This part holds a rear wheel's bearings on a small robot car and joins them to the suspension. Datum: on the axle line at the drive shaft's outer joint; x outward, y along the car, z up.

1. Two bearings, 4 x 8 x 3 mm. The first starts at x = 4.5, and their inner rings are held 2.1 mm apart.
2. The rotating axle's 8 mm socket fills x = -2.2 to 4.1. The drive shaft enters from inboard.
3. Lower arm: a 2.5 mm pin along y at (-6.5, -10) in x and z, in a fork 12.3 mm wide.
4. Upper link: pivots about y at (-6.5, 18.5), on a flanged bush that stands at y = 3 under a 2.5 mm thread-forming screw.
5. The turning wheel hub begins at x = 12.6.
6. At the tyre, 22.5 mm outboard of the pin: 22 N upward, 18 N sideways at the ground, 37.5 mm below the axle.
7. The wheel must hold its direction closely.
8. 200 a year.

A barrel with an arm above and a leg below, at 200 a year, suits sintered PA12. It needs no tooling, and only the fits are machined.

The barrel is 13 mm across and ends at x = 12.5. Its bearing seats are milled to 7.97 mm, a light press fit, and leave a 2.0 mm web, so the inner rings close on their spacer before the balls are loaded. Inboard, a 9.2 mm bore gives the turning socket 0.6 mm all round.

The lower eye fills the fork at 12 mm wide and is reamed to 2.53 mm. Its 0.03 mm of play then lets the wheel turn by 0.14 degrees each way; an eye half as wide would double that. The leg is as wide as the eye.

The tyre loads put (22 x 22.5 + 18 x 27.5) / 28.5 = 35 N on the upper pivot. The arm is 6 mm thick and about 10 mm broad where it meets the barrel, and sees about 4 MPa in bending there.

CAD program (CadQuery, mm):

```python
"""Rear upright."""

import cadquery as cq

LEAD_IN = 0.4
SLIP = 0.03
PILOT = 1.9
HUB_BEARING = (4, 8, 3)
KINGPIN_X = 60
SOCKET_D = 8
HUB_SEATS = (4.5, 9.5)  # hub bearings, from the drive shaft's outer joint
HUB_END = HUB_SEATS[1] + HUB_BEARING[2]
HUB_SEAT_D = HUB_BEARING[1] - 0.03  # machined, a light press fit in nylon
HINGE_X, ARM_L, HINGE_Z, HINGE_D = 13.5, 40, -10, 2.5
HINGE_BORE = HINGE_D + SLIP  # reamed
HUB_W, HUB_WEB, HINGE_EYE = 12, 6, 6  # a hub's eye on the outer pin holds the wheel's toe
ARM_END = HINGE_X + ARM_L
LINK_Z = 18.5
BUSH_SEAT = 6.4
BARREL_D = 13


def pad(points, width):
    """Extrudes an outline of (x, z) corners to a width centred on the XZ plane."""
    return cq.Workplane("XZ").polyline(points).close().extrude(width / 2, both=True)


def boss(centre, d, width):
    """A cylinder along Y, centred on the XZ plane."""
    return cq.Workplane("XZ").pushPoints([centre]).circle(d / 2).extrude(width / 2, both=True)


def hub_bores():
    """Room for the stub axle's socket, and the seats of its two bearings."""
    socket_r = (SOCKET_D + 1.2) / 2
    shoulder_r = (HUB_BEARING[1] - 1.2) / 2
    seat_r = HUB_SEAT_D / 2
    mouth_r = HUB_BEARING[1] / 2 + LEAD_IN
    lead = mouth_r - seat_r
    inner, outer = HUB_SEATS
    return (
        cq.Workplane("XY")
        .polyline([
            (-10, 0),
            (-10, socket_r),
            (inner, socket_r),
            (inner, mouth_r),
            (inner + lead, seat_r),
            (inner + HUB_BEARING[2], seat_r),
            (inner + HUB_BEARING[2], shoulder_r),
            (outer, shoulder_r),
            (outer, seat_r),
            (HUB_END - lead, seat_r),
            (HUB_END, mouth_r),
            (HUB_END, 0),
        ])
        .close()
        .revolve(360, (0, 0), (1, 0))
    )


x = ARM_END - KINGPIN_X
pin, link = (x, HINGE_Z), (x, LINK_Z)

barrel = cq.Workplane("YZ", origin=(-3, 0, 0)).circle(BARREL_D / 2).extrude(HUB_END + 3)
web = pad([(x, HINGE_Z), (8, -5), (8, 5), (x + 2.5, LINK_Z), (x - 2.5, LINK_Z), (-3, 5), (-3, -5)], HUB_WEB)

# leg, as wide as its eye
leg = (
    pad([(x, HINGE_Z - 2.5), (x + 4, HINGE_Z - 2), (8, -5), (8, -1), (-3, -1), (-3, -4), (x - 1, HINGE_Z + 2)], HUB_W)
    .edges(cq.selectors.NearestToPointSelector((x + 4, 0, HINGE_Z - 2)))
    .fillet(3)
)

# The eyes of a hub for the wishbone's pin and the upper link's screw.
upright = (
    barrel.union(web)
    .union(leg)
    .cut(hub_bores())
    .union(boss(pin, HINGE_EYE, HUB_W))
    .union(boss(link, BUSH_SEAT, HUB_WEB))
    .cut(boss(pin, HINGE_BORE, HUB_W))
    .edges(cq.selectors.RadiusNthSelector(0))  # mouths of the pin's bore
    .chamfer(0.3)
    .cut(boss(link, PILOT, HUB_WEB))
)

result = upright
```
